Inside a sealant gun's barrel, something must push a foil pack forward at up to 0.75 MPa and let no foil creep past. The bore is 51 ± 0.2 mm, smooth aluminium.

The thrust arrives through a dished steel washer behind the part, and all sizes start from that washer. Its front has a flat crown, blended at a radius of 4.5 mm into a cone that slopes back at 22° to a rim 43 mm across. Without the blend, crown and cone would meet at a diameter of 12 mm. A 6 mm threaded tip comes through its middle and stands 5.5 mm proud of the crown. A thin M6 nut, 10 mm across flats, on a 12 mm washer holds this part on. The nut is only run up snug, and the foil must not tear on it.

The user draws the piston back by hand through the empty barrel, so it must not suck. Sealant may reach it. Quantity: 30,000 a year.

With steel behind it to carry the thrust, this part only has to seal, so it can be thin and soft: a 1.3 mm cup in HDPE, moulded in a straight pull. Sealant hardly sticks to it.

Its wall follows the washer's cone, then flares forward into a lip 51.4 mm across. The bore springs that in by 0.2 mm a side. At a tolerance of ± 0.15 mm, the smallest lip is 51.25 mm and still touches a 51.2 mm bore. Pressure in the pack spreads the lip further. The lip's edge thins to 0.5 mm so that it can follow the wall.

Four slots 0.8 mm wide cut the lip. They open about 8 mm² for air when the piston is drawn back, yet are too narrow for foil to follow.

A ring of 16 mm inside diameter stands round the nut and washer, as high as the threaded tip, and keeps the foil off them.

The model, in OpenSCAD:

```openscad
// Piston.

$fn = 180;

EPS = 0.01;

EDGE = 0.8;
PLAY = 0.3;
TIP_L = 7;
TIP_HOLE = 6.1;
DISH_D = 43;
DISH_FLAT = 12;
DISH_T = 1.5;
DISH_ANGLE = 22;
DISH_R = 3;
PISTON_D = 51.4;
PISTON_T = 1.3;
LIP_RIM = 6;
LIP_L = 7.5;
LIP_EDGE = 0.5;
GUARD_D = 16;
FINGERS = 4;
SLOT_W = 0.8;
SLOT_ROOT = 23;
DISH_H = (DISH_D - DISH_FLAT) / 2 * tan(DISH_ANGLE);

root = DISH_D / 2;
rim = PISTON_D / 2;
guard = GUARD_D / 2;
crown = DISH_H - DISH_T + TIP_L;

// the dished wall, with a rounded bend between flat and slope
bend_r = DISH_R + DISH_T;
bend_in = DISH_FLAT / 2 - bend_r * tan(DISH_ANGLE / 2);
bend_steps = 8;
wall_x = PISTON_T * sin(DISH_ANGLE);
wall_z = PISTON_T * cos(DISH_ANGLE);

function bend_point(r, i) =
    let (a = DISH_ANGLE * i / bend_steps)
    [bend_in + r * sin(a), DISH_H - bend_r + r * cos(a)];

module dish() {
    polygon([
        [TIP_HOLE / 2, DISH_H],
        for (i = [0 : bend_steps]) bend_point(bend_r, i),
        [root, 0],
        [root + wall_x, wall_z],
        for (i = [bend_steps : -1 : 0]) bend_point(bend_r + PISTON_T, i),
        [TIP_HOLE / 2, DISH_H + PISTON_T]
    ]);
}

// flared lip, and a ring that keeps the foil off the nut
module lip() {
    polygon([
        [root, 0], [root + PISTON_T, 0], [rim, LIP_RIM], [rim, LIP_L],
        [rim - LIP_EDGE, LIP_L], [root, PISTON_T / 2]
    ]);
}

// the lower corners lie inside the dished wall
module ring() {
    offset(r = LIP_EDGE) offset(delta = -LIP_EDGE)
        polygon([
            [guard, DISH_H - PLAY],
            [guard + PISTON_T + PLAY, DISH_H - EDGE],
            [guard + PISTON_T + PLAY / 2, crown],
            [guard + PLAY / 2, crown]
        ]);
}

// slots in the lip let air past
module slots() {
    for (i = [0 : FINGERS - 1])
        rotate(180 / FINGERS + i * 360 / FINGERS)
            translate([SLOT_ROOT, -SLOT_W / 2, 0])
                cube([LIP_L, SLOT_W, LIP_L + EPS]);
}

difference() {
    rotate_extrude() {
        dish();
        lip();
        ring();
    }
    slots();
}
```
